Needed: 1,000 covers a year for the underside of an inspection drone, over its motor electronics. x runs rearward and y sideways from the aircraft's origin; depths are below the floor's underside.

- Floor to close: x -51 to 67.5, y ±34.2.
- Hinge parts begin at x 67.8 behind and y ±34.7 beside.
- Under the floor: controller boards at x -34 to 60, y ±27.4, with their wires down to depth 13; rubber edging of a wire opening, x -49.7 to -34.5, y ±17.9, down to depth 0.6; screw heads 4 mm wide at (-47, ±27.5), down to depth 1.6.
- M2 threads above the floor at (-47.5, ±21.3) and (42.7, ±30.2), reached from below.
- Ground sensor: plate 45.5 x 24 x 3 mm, underside at depth 16.4, with M2 threads at x -5.5 and 34 on the centreline. Its body, 18 x 23 mm round x 14.3, reaches depth 20.4. Its eyes, 8 and 6 mm wide at (14.3, -6) and (14.3, 6), reach 21.8 and need a clear view.
- Two fitted 3.8 mm cable sleeves leave rearward at y ±18, depth 5.
- Cooling air must escape rearward.
- Drizzle and gravel; ground at depth 60.

A shallow shell with bosses and openings, 1,000 times a year, is a moulding. PC-ABS stands up to gravel, and the wall is 1.2 mm.

Most of the cover is 17.6 mm deep. Only a hood round the sensor goes down to 22.1 mm, so the eyes stay 0.3 mm inside its face, and 38 mm of ground clearance remains. The eyes look through holes 0.4 mm wider than they are.

Hollow columns run from the screw seats up to the floor, so tightening presses on the columns and not on the thin shell. The front seats are sunk into the sloping chin; the rear ones lie in a recess along each lower edge.

Five slots in the rear wall, about 5.5 mm wide and 8.6 mm high, let the air out. They are open at the rim, so the cover slips over the two cable sleeves after these are fitted.

CAD program (FreeCAD, mm):

```python
"""Belly cover. z runs up, and the floor's underside lies at z = 59.6, so a depth in the brief is 59.6 - z."""

import math
import FreeCAD as App
import Part
from FreeCAD import Vector

DRAFT = 1
LEAST_DRAFT = 0.6
WALL = 1.2  # covers
CLEAR = {1.6: 1.8, 2: 2.2, 2.2: 2.4, 2.5: 2.7}  # clearance holes; ISO 273 fine for M2 and M2.5
FLOOR_Z = (59.6, 60.6)
BAY_X = -51
PANEL_W = (32.6, 34.2)
BELLY_X, BELLY_Z, BELLY_KNEE_Z, BELLY_W = (BAY_X, 67.5), 42, 50, 26
BELLY_CHIN = [(BAY_X, 55.5), (-27.7, BELLY_Z)]
BELLY_SCREWS = [(x, s * w, z) for x, w, z in [(-47.5, 21.3, 54.5), (42.7, 30.2, 48.7)] for s in (-1, 1)]
HOOD_X, HOOD_W, HOOD_Z = (-2.3, 31), 21, 37.5
FLOW_SCREW_X, FLOW_EYES = (-5.5, 34), [(14.3, -6, 8), (14.3, 6, 6)]
OUTLET_W = (0, 9, 18)  # air outlets and cable ways


def tan(degrees):
    return math.tan(math.radians(degrees))


def rect(u0, u1, v0, v1, r):
    return [(u0, v0, r), (u1, v0, r), (u1, v1, r), (u0, v1, r)]


def centred(a, b, r, u, v):
    return rect(u - a / 2, u + a / 2, v - b / 2, v + b / 2, r)


def flipped(corners):
    return [(u, -v, *r) for u, v, *r in reversed(corners)]


def sketch(level, outline, inset=0):
    """A level wire round convex, anticlockwise corners (u, v, radius), drawn in by inset."""
    points = [Vector(c[0], c[1], level) for c in outline]
    bends = []
    for k, corner in enumerate(outline):
        come = (points[k] - points[k - 1]).normalize()
        go = (points[(k + 1) % len(points)] - points[k]).normalize()
        slant = 1 + come.dot(go)
        inward = Vector(0, 0, 1).cross(come + go) * (1 / slant)
        tip = points[k] + inward * inset
        r = max(corner[2] - inset, 0.1) if len(corner) > 2 else 0
        run = r * come.cross(go).z / slant
        middle = tip + (inward - Vector(inward).normalize()) * r
        bends.append((tip - come * run, middle, tip + go * run))
    edges = []
    for (a, middle, b), following in zip(bends, bends[1:] + bends[:1]):
        if (b - a).Length > 1e-5:
            edges.append(Part.Arc(a, middle, b).toShape())
        if (following[0] - b).Length > 1e-5:
            edges.append(Part.LineSegment(b, following[0]).toShape())
    return Part.Wire(edges)


def pad(start, end, outline, draft, inset=0):
    """A solid from one level to another; with draft it narrows on the way."""
    narrow = inset + abs(end - start) * tan(draft)
    return Part.makeLoft([sketch(start, outline, inset), sketch(end, outline, narrow)], True, True)


def cone(start, end, d, x, y, draft):
    """A round pad, d wide at the start."""
    height = abs(end - start)
    axis = Vector(0, 0, math.copysign(1, end - start))
    return Part.makeCone(d / 2, d / 2 - height * tan(draft), height, Vector(x, y, start), axis)


def blend(*levels):
    """Straight flanks through (level, outline, inset) sections."""
    return Part.makeLoft([sketch(*level) for level in levels], True, True)


def level_edges(shape, z):
    found = []
    for e in shape.Edges:
        first, last = e.ParameterRange
        if all(abs(e.valueAt(first + t * (last - first)).z - z) < 1e-4 for t in (0, 0.5, 1)):
            found.append(e)
    return found


def belly_form(w):
    """The belly cover as a solid, drawn in by w."""
    rim = rect(*BELLY_X, -PANEL_W[1], PANEL_W[1], 3)
    (chin_x, chin_z), (heel_x, _) = BELLY_CHIN
    hood = pad(BELLY_Z + 2, HOOD_Z + w, rect(*HOOD_X, -HOOD_W, HOOD_W, 4), draft=3, inset=w)
    if not w:
        hood = hood.makeFillet(1.5, level_edges(hood, HOOD_Z))
    form = blend(
        (FLOOR_Z[0], rim, w),
        (BELLY_KNEE_Z + 0.45 * w, rim, w + 0.25),
        (BELLY_Z + w, rect(BELLY_X[0] + 2, BELLY_X[1] - 4.5, -BELLY_W, BELLY_W, 3), 0.45 * w),
    )
    if not w:
        form = form.makeFillet(1.5, level_edges(form, BELLY_KNEE_Z) + level_edges(form, BELLY_Z))
    slope = (chin_z - BELLY_Z) / (heel_x - chin_x)
    a = Vector(chin_x - 2, -40, chin_z + 2 * slope + 1.16 * w)
    b = Vector(heel_x + 4, -40, BELLY_Z - 4 * slope + 1.16 * w)
    c = Vector(chin_x - 2, -40, BELLY_Z - 4)
    form = form.cut(Part.Face(Part.makePolygon([a, b, c, a])).extrude(Vector(0, 80, 0)))
    seat = BELLY_SCREWS[-1]
    groove = rect(-45, seat[0] + 10, seat[1] - 2.4, 45, 4)
    for outline in (groove, flipped(groove)):
        form = form.cut(pad(seat[2] + w, BELLY_Z - 1, outline, draft=-15, inset=-w))
    return form.fuse(hood).removeSplitter()


OUTLETS = [[(y - 2.8, FLOOR_Z[0]), (y - 2.6, 51, 2), (y + 2.6, 51, 2), (y + 2.8, FLOOR_Z[0])] for y in sorted({s * w for w in OUTLET_W for s in (-1, 1)})]

rim = FLOOR_Z[0]
belly = belly_form(0).cut(belly_form(WALL))

limit = belly_form(WALL / 2)
posts = []
for x, y, z in BELLY_SCREWS:
    if x > 0:
        post = pad(rim, z - 4, centred(4.8, 8.8, 2.3, x, y + math.copysign(2, y)), draft=-DRAFT)
    else:
        post = cone(rim, z - 4, 6.6, x, y, draft=-DRAFT)
    posts.append(post.common(limit))
belly = belly.multiFuse(posts).removeSplitter()

for x, y, z in BELLY_SCREWS:
    belly = belly.cut(cone(z, rim, CLEAR[2] + 0.2, x, y, draft=LEAST_DRAFT))
for x, y, z in BELLY_SCREWS[:2]:
    belly = belly.cut(cone(z, BELLY_Z, 4.2, x, y, draft=-DRAFT))

for x, y, d in [(x, y, d + 0.4) for x, y, d in FLOW_EYES] + [(x, 0, CLEAR[2]) for x in FLOW_SCREW_X]:
    belly = belly.cut(Part.makeCylinder(d / 2, BELLY_Z + WALL - HOOD_Z, Vector(x, y, HOOD_Z)))

for outline in OUTLETS:
    outlet = Part.Face(sketch(BELLY_X[1] - 3, outline)).extrude(Vector(0, 0, 4))
    # x, y, z turn to y, z, x
    outlet.Placement = App.Placement(Vector(0, 0, 0), App.Rotation(Vector(1, 1, 1), 120))
    belly = belly.cut(outlet)

result = belly
Part.show(result)
```
